The stem carries a bicycle's handlebar on its steerer, a 28.6 mm steel tube that is cut to length to suit. It rests on a spacer, and from there the bar's axis lies 25 mm up and 32 mm ahead of the steerer's axis, square to it. The bar's knurled seat is 25.4 mm across and 60 mm long, and a separate cap closes over it from the front with four M6 screws, 28 mm apart along the bar and 37 mm apart in height. A rider pushing 450 N on one grip twists the steerer by up to 136 Nm and the bar in its seat by up to 102 Nm. Both must be adjustable with a hex key. It stands in the rain; 3,000 a year.

With the bar only 32 mm ahead, the two bores leave 32 – 14.3 – 12.7 = 5 mm of metal between them, so a compact block does better than an arm. I extrude its plan shape in 6061-T6 and saw it 50 mm high, which centres the bar's seat. Milling, drilling and powder coat follow.

The front is 44 mm wide, with a half-round seat for the bar and four M6 threads 15 mm deep. Its face stops 1 mm behind the bar's axis, so the cap can pull up on the bar before it meets the stem.

At the back, two ears close a 2 mm slit with two M6 screws, 24 mm apart in height. At 8 kN each and a friction of 0.15 they hold about 2 x 4 x 0.15 x 8,000 x 14.3 = 137 Nm against the 136 asked. That is close, so a slip test must confirm it.

CAD program (CadQuery, mm):

```python
"""Stem."""

import cadquery as cq

STEERER_D = 28.6
EAR_HALF = 13
EAR_L = 35
PINCH_AT = 25
STEM_H, STEM_HALF, STEM_REACH, STEM_SLIT, STEM_GAP = 50, 22, 32, 2, 1
STEM_PINCH = (13, 37)
CAP_SCREWS = (14, 18.5)
CAP_TAP = 15
BAR_SEAT = 25.4


def turned(profile):
    return cq.Workplane("XZ").polyline(profile).close().revolve(360, (0, 0, 0), (0, 1, 0))


TAP_DRILL = {5: 4.2, 6: 5, 8: 6.8, 10: 8.5}


def tapped(d, depth):
    """A blind tapped hole down from z = 0: thread, the drill's run-on and its point."""
    core, end = TAP_DRILL[d] / 2, -depth - d / 2
    return turned([(0, 0), (d / 2, 0), (d / 2, -depth), (core, -depth), (core, end), (0, end - 0.6 * core)])


PINCH_TAP = 14


def pinch_hole(slit, ear=EAR_HALF):
    """Clear through the first ear, tapped M6 in the second."""
    clear = cq.Workplane("XY", origin=(0, 0, -ear)).circle(3.3).extrude(ear)
    return clear.union(tapped(6, PINCH_TAP + slit).translate((0, 0, slit / 2 - ear)))


STEM_FACE = STEM_REACH - STEM_GAP
CAP_HOLES = [(a * CAP_SCREWS[0], b * CAP_SCREWS[1]) for a in (-1, 1) for b in (-1, 1)]


def stem_outline():
    """Corners x, y, radius."""
    half = [(STEM_FACE, STEM_HALF, 1), (-6, STEM_HALF, 14), (-17, EAR_HALF, 2), (-EAR_L, EAR_HALF, 4)]
    return half + [(x, -y, r) for x, y, r in half[::-1]]


corners, pinch, hole = stem_outline(), pinch_hole(STEM_SLIT).val(), tapped(6, CAP_TAP).val()

stem = cq.Workplane("XY").polyline([c[:2] for c in corners]).close().extrude(STEM_H)
for x, y, r in corners:
    stem = stem.edges(cq.selectors.NearestToPointSelector((x, y, STEM_H / 2))).fillet(r)

steerer = cq.Workplane("XY").circle(STEERER_D / 2).extrude(STEM_H)
slit = cq.Workplane("XY", origin=(-EAR_L, 0, 0)).box(EAR_L, STEM_SLIT, STEM_H, centered=(False, True, False))
bar = (
    cq.Workplane("XZ", origin=(STEM_REACH, 0, STEM_H / 2))
    .circle(BAR_SEAT / 2)
    .extrude(STEM_HALF, both=True)
)
pinches = (
    cq.Workplane("XZ", origin=(-PINCH_AT, -EAR_HALF, 0))
    .pushPoints([(0, z) for z in STEM_PINCH])
    .eachpoint(lambda loc: pinch.moved(loc), True)
)
cap_holes = (
    cq.Workplane("YZ", origin=(STEM_FACE, 0, STEM_H / 2))
    .pushPoints(CAP_HOLES)
    .eachpoint(lambda loc: hole.moved(loc), True)
)

result = stem.cut(steerer).cut(slit).cut(bar).cut(pinches).cut(cap_holes)
```
